Wanted: a sliding seal for the 8 mm piston that shifts a pneumatic valve.

- The piston is 7.8 mm in diameter. Its groove is 0.8 mm wide with a 5.4 mm root, and has no removable side, so the seal must stretch over the piston.
- The cylinder is smooth aluminium, 8 mm in bore, with a short taper at its mouth. Stroke is 2.5 mm.
- Pilot air of 2.5 to 8 bar acts on one side; the other side is vented.
- Friction is critical in the valve that returns by air and spring. At 2.5 bar these give 19.6 mm² x 0.25 N/mm² + 0.85 N = 5.75 N, and the spool's own rings may take an estimated 4.2 N. This seal may therefore take 1.5 N at most.
- It should fit either way round.
- Air is dry; the seal is greased once, at assembly. Temperature -5 to 50 °C.
- 220,000 a year.

With only 1.5 N to spare, the seal must touch the cylinder on as little rubber as possible. I give the ring a crest just 0.24 mm wide, with a slope on each side running 0.5 mm inward. The slopes also leave room for squeezed rubber, which the snug 0.8 mm groove doesn't.

Free, the ring is 8.12 mm outside and 5.2 mm inside, a height of 1.46 mm. Groove and cylinder leave 1.3 mm, so it is pressed lightly against the bore. The bore of the ring stretches by 0.2 mm, or 4%, and so grips the groove's root and seals there too.

To go over the 7.8 mm piston it must stretch by half, which NBR stands. Both sides are alike, so it can't be fitted backwards.

The ring is pressed in a mould that parts at a side face. Flash on the crest would rub and leak. The actual friction has to be measured, cold as well as warm.

The model, in OpenSCAD:

```openscad
// Piston seal.

$fn = 96;

CYLINDER = 8;
RING_W = 0.8;
RING_STRETCH = 0.2;
RING_OVERSIZE = 0.12;
PISTON_ROOT = 5.4;
BEVEL = 0.5;       // radial depth of the bevels
LAND = 2 * 0.12;   // width of the band that touches the bore

root = PISTON_ROOT;
bore = CYLINDER;

module ring() {
    inside = (root - RING_STRETCH) / 2;
    outside = (bore + RING_OVERSIZE) / 2;

    rotate_extrude()
        polygon([
            [inside, -RING_W / 2],
            [outside - BEVEL, -RING_W / 2],
            [outside, -LAND / 2],
            [outside, LAND / 2],
            [outside - BEVEL, RING_W / 2],
            [inside, RING_W / 2]
        ]);
}

ring();
```
